- Keeps people from walking sideways into a latch arm that stands out from the machine when open, at 1.6 m above the floor.
- Datum: the arm's pivot axis; x outward, y sideways from the arm's middle, z up.
- The open arm reaches x 258. It is 84 mm high and lies within y -45 to 45.
- Fixing: the edge of a 20 mm plate, at y 130 or -130, between x -105 and -85. It has two M8 threads, 18 mm deep, at x -95, z -4 and 22.
- The guard must stand a push of 200 N at its tip, from the side or from above.
- Work passes below z -125.
- 30 needed yearly; both sides should take the same piece.

A flat bar-shaped plate does this without a frame: 390 mm long, 50 mm high and 10 mm thick. It starts flush with the back of its mounting plate and ends at x 285, 27 mm beyond the open arm.

The sideways push is the hard case. At the screw holes, where 32 x 10 mm is left, 200 N x 380 mm gives about 143 MPa, well below the yield of S355. From above it is only about 26 MPa.

Two 9 mm holes lie 10 mm from one end, on the middle of the mounting edge. The hole pattern goes straight through, so the same piece serves left and right. It is laser-cut, with corners rounded 5 mm and edges broken on both faces because people will touch it. Yellow paint makes it visible.

The part in CadQuery (millimetres):

```python
"""Latch guard. x runs from its rear end, which lies at x -105 from the arm's pivot axis, y from the middle of its thickness, and z from the pivot axis."""

import cadquery as cq

CLEAR = {3: 3.4, 4: 4.5, 5: 5.5, 6: 6.6, 8: 9, 10: 11, 12: 13.5, 16: 17.5, 20: 22}

BRACKET_T = 20
FENDER_L, FENDER_Z, FENDER_T, FENDER_SCREW_Z = 390, (-16, 34), 10, (-4, 22)

guard = (
    cq.Workplane("XY", origin=(0, 0, FENDER_Z[0]))
    .box(FENDER_L, FENDER_T, FENDER_Z[1] - FENDER_Z[0], centered=(False, True, False))
    .edges("|Y")
    .fillet(5)
    .copyWorkplane(cq.Workplane("XZ", origin=(0, -FENDER_T / 2, 0)))
    .pushPoints([(BRACKET_T / 2, z) for z in FENDER_SCREW_Z])
    .hole(CLEAR[8])
)

result = guard
```
